One part holds a condenser coil and its two fans upright in the wet bay of a small outdoor cooling unit. The unit is built on a bench, then lowered in whole, so its floor screws are driven from below.

Datum: x along the coil, z above ground, y toward the fans.
- Coil: x = −62 to 192, z = 92 to 305, face at y = −245, tapped M4 at x = −54 and 184, z = 102 and 295; 1.1 kg. Opposite each fan screw it has a 9 mm pocket, 5 mm deep.
- Fans: two, 120 mm square, 190 g each, bore 113 mm, centres x = 2 and 128, z = 205, M4 screws on 105 mm from the fan side.
- Floor: top at z = 60, M4 at x = −40 and 80, y = −231.

All air must pass the fans. Make 3,000 a year.

Coil and fans weigh about 1.5 kg and want one flat face between them. A 2 mm galvanised sheet, laser cut with a single bend, gives that and stands the damp.

The upright plate covers the coil's full face, so air passes between bay and coil only through the fans. Two openings of 114 mm just clear the 113 mm fan bores. They leave 12 mm of sheet between them and 7 mm at the sides.

The fans screw in from their own side, so their threads are clinch nuts pressed into the plate. These stand out toward the coil and sink into its pockets. The coil's own screws pass through 4.5 mm holes.

At the bottom a flange of 21 mm turns toward the fans, under them. Its two threads are clinch nuts as well, because the screws come up through the floor once the unit stands in place.

CAD program (CadQuery, mm):

```python
"""Fan shroud."""

import math
import cadquery as cq

FOOT_H = 58
FRAME_T = 2
CLINCH_HOLE = {4: 5.4}
FLOOR_Z = FOOT_H + FRAME_T
CONDENSER_X = (-62, 192)
CONDENSER_Z = (92, 305)
SHROUD_Y = -245
CONDENSER_FANS = [(2, 205), (128, 205)]
SHROUD_SCREWS = [(x, SHROUD_Y + 14) for x in (-40, 80)]
BOTH = (-1, 1)


def four(x, y):
    return [(a * x, b * y) for a in BOTH for b in BOTH]


def condenser_screws():
    return [(x, z) for x in (CONDENSER_X[0] + 8, CONDENSER_X[1] - 8) for z in (CONDENSER_Z[0] + 10, CONDENSER_Z[1] - 10)]


def condenser_fan_screws():
    return [(x + a, z + b) for x, z in CONDENSER_FANS for a, b in four(52.5, 52.5)]  # 120 mm fans


t = FRAME_T
k = math.sqrt(0.5)
bend_y, bend_z = SHROUD_Y + 2 * t, FLOOR_Z + 2 * t

# A sheet with a right-angle bend of inner radius t along its foot
shroud = (
    cq.Workplane("YZ", origin=(CONDENSER_X[0], 0, 0))
    .moveTo(SHROUD_Y, CONDENSER_Z[1])
    .lineTo(SHROUD_Y, bend_z)
    .threePointArc((bend_y - 2 * t * k, bend_z - 2 * t * k), (bend_y, FLOOR_Z))
    .lineTo(SHROUD_Y + 21, FLOOR_Z)
    .lineTo(SHROUD_Y + 21, FLOOR_Z + t)
    .lineTo(bend_y, FLOOR_Z + t)
    .threePointArc((bend_y - t * k, bend_z - t * k), (SHROUD_Y + t, bend_z))
    .lineTo(SHROUD_Y + t, CONDENSER_Z[1])
    .close()
    .extrude(CONDENSER_X[1] - CONDENSER_X[0])
)

# Fan openings, fan screws and condenser screws
shroud = (
    shroud.copyWorkplane(cq.Workplane("XZ"))
    .pushPoints(CONDENSER_FANS).circle(114 / 2).cutThruAll()
    .pushPoints(condenser_fan_screws()).circle(CLINCH_HOLE[4] / 2).cutThruAll()
    .pushPoints(condenser_screws()).circle(4.5 / 2).cutThruAll()
)

# Floor screws
shroud = (
    shroud.copyWorkplane(cq.Workplane("XY"))
    .pushPoints(SHROUD_SCREWS).circle(CLINCH_HOLE[4] / 2).cutThruAll()
)

result = shroud
```
